In the middle of a vehicle, an actuator pushes a charging drawer in and out, and loose cables must not fall into it. Design a cover that also carries the control board. Origin: the slide's centre line on the 4 mm steel floor, with y along the stroke. The moving parts need 100 mm of width and 90 of height from y = −135 to 100, open at both ends. The floor has M4 threads at x = ±66, y = −90 and 80, and neighbours leave 150 mm of width. The board is 100 × 184 mm, with M3 fixings at x = ±45, y = −86, 0 and 86, and needs 8 mm of air beneath. Two cable clips hang from the roof at x = ±45, y = −125, and their loop needs another 15 mm of height. We make 200 a year.

A sheet bent to a hat section covers the mechanism, stands on its own feet and gives the board a flat roof. I use 2 mm aluminium 5052-H32, laser-cut with four bends. It is light to lift out, and with only a circuit board to carry it needs no ribs.

Inside it is 108 mm wide and 110 high, which leaves the moving parts 4 mm a side and the cable loop 20 mm above them. It is 235 mm long, the full stretch asked for. The feet bring the width to 146 mm, so 2 mm stays free to each neighbour. Four 4.5 mm holes in them meet the floor's threads.

The roof has eight 4.2 mm holes for press-in M3 standoffs: six under the board and two for the clips. Nothing needs a nut inside the cover. The hat is as deep as it is wide, so the last bends need a gooseneck punch.

The model, in build123d:

```python
"""Slide cover."""

from itertools import pairwise
from build123d import *

THIN_T = 2
FLOOR_T = 4
CLEAR = {3: 3.4, 4: 4.5, 5: 5.5, 6: 6.6, 8: 9, 12: 13}  # clearance holes
FLOOR_Z = 49
FLOOR_TOP = FLOOR_Z + FLOOR_T
COVER_W, COVER_FOOT_W, COVER_Z, COVER_Y, COVER_SCREWS = 112, 146, 165, (-135, 100), [(x, y) for x in (-66, 66) for y in (-90, 80)]
CLIP_FOOT = 10
LOOP_X = 35
COVER_CLIP_Y = -125
STANDOFF_D = 4.2
CONTROL_HOLES = [(x, y) for x in (-45, 45) for y in (-86, 0, 86)]
SIDE = Plane.XZ


def section(corners, t, r=None):
    """Section of a bent sheet: one face runs through the corners, and the sheet lies to its left."""
    near = [Vector(c) for c in corners]
    ways = [(b - a).normalized() for a, b in pairwise(near)]
    lefts = [Vector(-w.Y, w.X) for w in ways]
    far = [p + (m + n) * (t / (1 + m.dot(n))) for p, m, n in zip(near, [lefts[0], *lefts], [*lefts, lefts[-1]])]
    with BuildSketch() as sketch:
        Polygon(*near, *far[::-1], align=None)
        for p, q, (a, b) in zip(near[1:], far[1:], pairwise(ways)):
            outer, inner = (p, q) if a.cross(b).Z > 0 else (q, p)
            fillet(sketch.vertices().sort_by_distance(inner)[0], r or t)
            fillet(sketch.vertices().sort_by_distance(outer)[0], (r or t) + t)
    return sketch.sketch


def holes(*patterns):
    """Round holes: each pattern is a diameter and its places."""
    with BuildSketch() as sketch:
        for d, places in patterns:
            with Locations(*places):
                Circle(d / 2)
    return sketch.sketch


def mirrored(places):
    return [(s * u, v) for u, v in places for s in (-1, 1)]


COVER_CLIPS = mirrored([(LOOP_X + CLIP_FOOT, COVER_CLIP_Y)])


def hat(half_top, half_foot, high):
    """Section of a sheet that bridges something and stands on two feet."""
    return section([(half_foot, THIN_T), (half_top, THIN_T), (half_top, high), (-half_top, high), (-half_top, THIN_T), (-half_foot, THIN_T)], THIN_T)


with BuildPart() as part:
    with BuildSketch(SIDE.offset(-COVER_Y[1])):
        add(hat(COVER_W / 2, COVER_FOOT_W / 2, COVER_Z - FLOOR_TOP))
    extrude(amount=COVER_Y[1] - COVER_Y[0])
    with BuildSketch():
        add(holes((CLEAR[4], COVER_SCREWS), (STANDOFF_D, CONTROL_HOLES + COVER_CLIPS)))
    extrude(amount=COVER_Z, mode=Mode.SUBTRACT)

result = part.part
```
